Design the enclosure for the mains gear of a mobile lift-assist arm, used in dry, dusty packing halls; 60 a year. It hangs on the machine's column by four M6 screws at 110 mm across and 200 mm up; their centre on the mounting face is the datum.

Inside goes a panel of 180 by 226 mm on the same screws. The panel's front stands 12.5 mm from the mounting face, and its gear rises another 76 mm. Two 22 mm operator devices sit on top, 35 mm left and 50 mm right of centre, reaching 40 mm in. Cables enter by three M20 glands: two from below, 50 mm to each side, and one from the left, 98 mm below centre. All five lie 50 mm from the mounting face. A separate lid closes the front, and fitters must be able to remove it.

The gear ends 12.5 + 76 = 88.5 mm from the mounting face, so I make the box 95 mm deep. At 210 by 260 mm it leaves room round the panel for wires and gland nuts.

Sixty a year suits laser-cut and folded sheet. I use 1.5 mm DC01, which folds at a radius of one thickness; the floor and four walls come from one blank, and the corners are TIG welded against dust. Powder coat follows.

All holes are cut in the flat: 6.6 mm for the mounting screws, 22.5 mm for the two devices on top and 20.5 mm for the glands. Four more 8 mm holes in the floor are closed by plugs. The lid slips over the rim, so its screws go in from above and below: four 2.8 mm pilot holes take 3.5 mm tapping screws, 9 mm back from the edge, and no nuts are needed.

Without an earth connection, a loose mains wire could make the box live. So an M4x8 weld stud for the earth wire stands inside the right-hand wall, 70 mm below centre and 50 mm from the mounting face. It is welded on before the powder coat and masked from it. Its tip clears the panel's edge by 105 - 1.5 - 8 - 90 = 5.5 mm, so the panel still goes in past it. The lid comes off, and its coated rim is no sure earth: I ask its designer for the same stud inside the lid, masked too, 80 mm right of centre and 70 mm below, with an earth wire of its own.

The part in CadQuery (millimetres):

```python
"""Switch box, drawn lying on its back: the origin is the centre of the mounting screws on the mounting face, y points up the column and z out toward the lid."""

import math
import cadquery as cq

SHEET = 1.5
LID_SCREW = 12
SWITCHBOX = (210, 260, 95)
SWITCHBOX_SCREWS = (55, 100)
BLANKING_D, BLANKING_PITCH = 8, (160, 170)
START_AT, STOP_AT, SWITCH_DEPTH, SIDE_GLAND_Y, FLOOR_GLANDS = -35, 50, 50, -98, (-50, 50)
CLEAR = {4: 4.5, 5: 5.5, 6: 6.6, 8: 9, 10: 11, 12: 13.5, 16: 17.5}
TAPPING_PILOT = 2.8
EARTH_Y, EARTH_STUD = -70, ((5.5, 0.8), (4, 8))  # M4x8 weld stud: diameter and length of its flange, and of the whole
SIDES = (-1, 1)


def tray(w, h, depth):
    """A floor with four walls folded up at a radius of one thickness; the corners are TIG welded."""
    bend = 2 * SHEET
    mid = math.sqrt(0.5)
    body = cq.Workplane("XY").box(w - 2 * bend, h - 2 * bend, SHEET, centered=(True, True, False))
    for angle, (reach, length) in zip((0, 90, 180, 270), ((w / 2, h), (h / 2, w)) * 2):
        x = reach - bend
        corner = (
            cq.Workplane("XZ")
            .moveTo(x, 0)
            .threePointArc((x + bend * mid, bend - bend * mid), (reach, bend))
            .lineTo(reach - SHEET, bend)
            .threePointArc((x + SHEET * mid, bend - SHEET * mid), (x, SHEET))
            .close()
            .extrude(length / 2 - bend, both=True)
        )
        wall = (
            cq.Workplane("XY")
            .box(SHEET, length - 2 * SHEET - 0.4, depth - bend, centered=(True, True, False))
            .translate((reach - SHEET / 2, 0, bend))
        )
        for piece in (corner, wall):
            body = body.union(piece.rotate((0, 0, 0), (0, 0, 1), angle))
    return body


def make_switch_box():
    w, h, depth = SWITCHBOX
    box = tray(w, h, depth)

    # mounting screws and blanking holes in the floor
    box = box.cut(
        cq.Workplane("XY")
        .rarray(2 * SWITCHBOX_SCREWS[0], 2 * SWITCHBOX_SCREWS[1], 2, 2)
        .circle(CLEAR[6] / 2)
        .extrude(SHEET)
    )
    box = box.cut(cq.Workplane("XY").rarray(*BLANKING_PITCH, 2, 2).circle(BLANKING_D / 2).extrude(SHEET))

    # glands in the left-hand and lower walls
    box = box.cut(
        cq.Workplane("YZ", origin=(-w / 2, 0, 0)).moveTo(SIDE_GLAND_Y, SWITCH_DEPTH).circle(20.5 / 2).extrude(SHEET)
    )
    box = box.cut(
        cq.Workplane("XZ", origin=(0, -h / 2, 0))
        .pushPoints([(x, SWITCH_DEPTH) for x in FLOOR_GLANDS])
        .circle(20.5 / 2)
        .extrude(-SHEET)
    )

    # start and stop switches in the upper wall
    box = box.cut(
        cq.Workplane("XZ", origin=(0, h / 2, 0))
        .pushPoints([(START_AT, SWITCH_DEPTH), (STOP_AT, SWITCH_DEPTH)])
        .circle(22.5 / 2)
        .extrude(SHEET)
    )

    # lid screws, through the upper and lower walls
    box = box.cut(
        cq.Workplane("XZ")
        .pushPoints([(side * 170 / 2, depth + 2 * SHEET - LID_SCREW) for side in SIDES])
        .circle(TAPPING_PILOT / 2)
        .extrude(h / 2, both=True)
    )

    # earth stud, inside the right-hand wall
    for d, length in EARTH_STUD:  # masked from the powder coat
        box = box.union(
            cq.Workplane("YZ", origin=(w / 2 - SHEET, 0, 0))
            .moveTo(EARTH_Y, SWITCH_DEPTH)
            .circle(d / 2)
            .extrude(-length)
        )
    return box


result = make_switch_box()
```
